Users of a desktop drawing machine hold the sheet down with this part and pick it off with two fingers when they change the paper. It carries a disc magnet, 8 mm across and 3 mm thick, which has to lie level with the underside; there it draws about 5 N on a steel deck through 0.5 mm of plastic. The machine's head crosses 21.5 mm above the plastic, but the pen it carries lifts its tip only 10 mm off the sheet; whatever the part covers cannot be drawn on, and it stands in plain view in offices and classrooms; 4,000 are needed a year.

The part wants a small foot and a good grip. I turn it from 6061 bar like a chess pawn and anodise it black.

The base is 12 mm across, which leaves 1.95 mm of wall round a seat of 8.1 mm for the glued magnet. The seat is 3 mm deep, so the magnet ends level with the base.

Total height is 20 mm, 1.5 mm below the passing head. It does not clear the raised pen, whose tip is 10 mm lower than the knob's top: the pen's path must go round the knob, between strokes too. The top is a 7 mm ball on a 4 mm neck, so fingertips catch under it. Its centre is 16.5 mm up, and the base tips about an edge 6 mm from the axis, so a sideways push of 5 x 6 / 16.5 = 1.8 N breaks the magnet's hold. That is easier than a straight pull of 5 N. It takes friction of at least 6 / 16.5 = 0.36 under the base; on smoother paper the knob slides first, and the fingers have to tilt it by the ball.

Radii of 2 mm blend the neck into base and ball, and the base's upper edge is rounded by 1 mm.

The part in CadQuery (millimetres):

```python
"""Paper knob."""

import math

import cadquery as cq

KNOB_D, KNOB_BASE, KNOB_NECK, KNOB_BALL, KNOB_H = 12, 7, 4, 7, 20
MAGNET_H = 3
MAGNET_SEAT = 8.1

BALL_Z = KNOB_H - KNOB_BALL / 2
NECK_TOP = BALL_Z - math.sqrt((KNOB_BALL / 2) ** 2 - (KNOB_NECK / 2) ** 2)


def knob_section():
    """Half of the pawn: x is the radius, y the height."""
    return (
        cq.Workplane("XZ")
        .moveTo(0, 0)
        .lineTo(KNOB_D / 2, 0)
        .lineTo(KNOB_D / 2, KNOB_BASE)
        .lineTo(KNOB_NECK / 2, KNOB_BASE + 1)
        .lineTo(KNOB_NECK / 2, NECK_TOP)
        .threePointArc((KNOB_BALL / 2, BALL_Z), (0, KNOB_H))
        .close()
    )


knob = knob_section().revolve(360, (0, 0, 0), (0, 1, 0))

# both ends of the neck, then the upper rim of the base
knob = knob.edges(cq.selectors.RadiusNthSelector(0)).fillet(2)
knob = knob.edges(cq.selectors.RadiusNthSelector(-1)).edges(">Z").fillet(1)

magnet_seat = cq.Workplane("XY").circle(MAGNET_SEAT / 2).extrude(MAGNET_H)

result = knob.cut(magnet_seat)
```
